We need the piece that keeps a therapy glove's four finger actuators down on the hand, close behind the knuckles. It starts on the underside of the glove's cloth back, where a straight run of 68 mm is free for it, and goes round the palm. Palms measure 190 to 235 mm round, and a therapist must be able to lay a limp hand in from the open side. Each actuator puts up to 0.19 N·m on its root, which tries to lift it. A second strap, 20 mm wide with hook tape on its end, comes from the thumb and must grip this piece's outer face in the palm; it pulls with about 8 N. The edge bears on the web of the thumb. Quantity: 3,000 a year.

A closed band would have to be pulled over a limp hand, so this one opens in the palm and its ends lap. The material is neoprene 2 mm thick, soft at the web of the thumb. Its loop face takes the thumb strap's hooks anywhere, and the hooks of its own lap too.

It is a plain strip 18 mm wide and about 280 mm long, cut on a steel-rule die. The middle 68 mm lie flat on the glove's back for sewing, and both ends go round the hand. At 235 mm girth some 38 mm still lap, about twice the strap's width; at 190 mm it is about 83 mm. The outer end runs 1 mm clear of the inner one, which leaves room for hook tape between them. The lap must cover that tape on every palm, as bare hooks can scratch a hand that may not feel it. With an outer end 20 mm shorter, only 18 mm would lap at 235 mm girth, and a tape 52 mm long that starts 2 mm from the tip would lay 36 mm of bare hooks on the palm. Even on this end it would leave 16 mm bare, so I ask the tape's designer to cut it to 34 mm, and to start it 2 mm from the outer end's tip. It then ends 36 mm from the tip, within the shortest lap, and the hooks are always covered.

The part in CadQuery (millimetres):

```python
"""Palm strap. Loop-faced, and sewn under the panel along its middle. The hand is laid in, and the ends are lapped in the palm, for girths of 190 to 235"""

import cadquery as cq

HOOK_T = 1
PALM_T, PALM_W, PALM_L, PALM_R, PALM_LAP = 2, 18, 68, 9, 76  # its length on the panel, its inner bend, and the lap of its ends, which covers 34 of hook tape even at a girth of 235

PALM_HOOK_Z = -2 * (PALM_T + PALM_R) - HOOK_T  # the outer end's inner face

half, wide = PALM_L / 2, PALM_R + (PALM_T + HOOK_T) / 2
inner_z = PALM_HOOK_Z + HOOK_T  # the inner end's outer face

strap = (
    cq.Workplane("XZ")
    .moveTo(half, inner_z)
    .lineTo(-half, inner_z)
    .threePointArc((-half - PALM_R - PALM_T, -PALM_T - PALM_R), (-half, 0))
    .lineTo(half, 0)
    .threePointArc((half + wide + PALM_T, -PALM_T - wide), (half, PALM_HOOK_Z - PALM_T))
    .lineTo(half - PALM_LAP, PALM_HOOK_Z - PALM_T)
    .lineTo(half - PALM_LAP, PALM_HOOK_Z)
    .lineTo(half, PALM_HOOK_Z)
    .threePointArc((half + wide, -PALM_T - wide), (half, -PALM_T))
    .lineTo(-half, -PALM_T)
    .threePointArc((-half - PALM_R, -PALM_T - PALM_R), (-half, inner_z + PALM_T))
    .lineTo(half, inner_z + PALM_T)
    .close()
    .extrude(PALM_W / 2, both=True)
)

result = strap
```
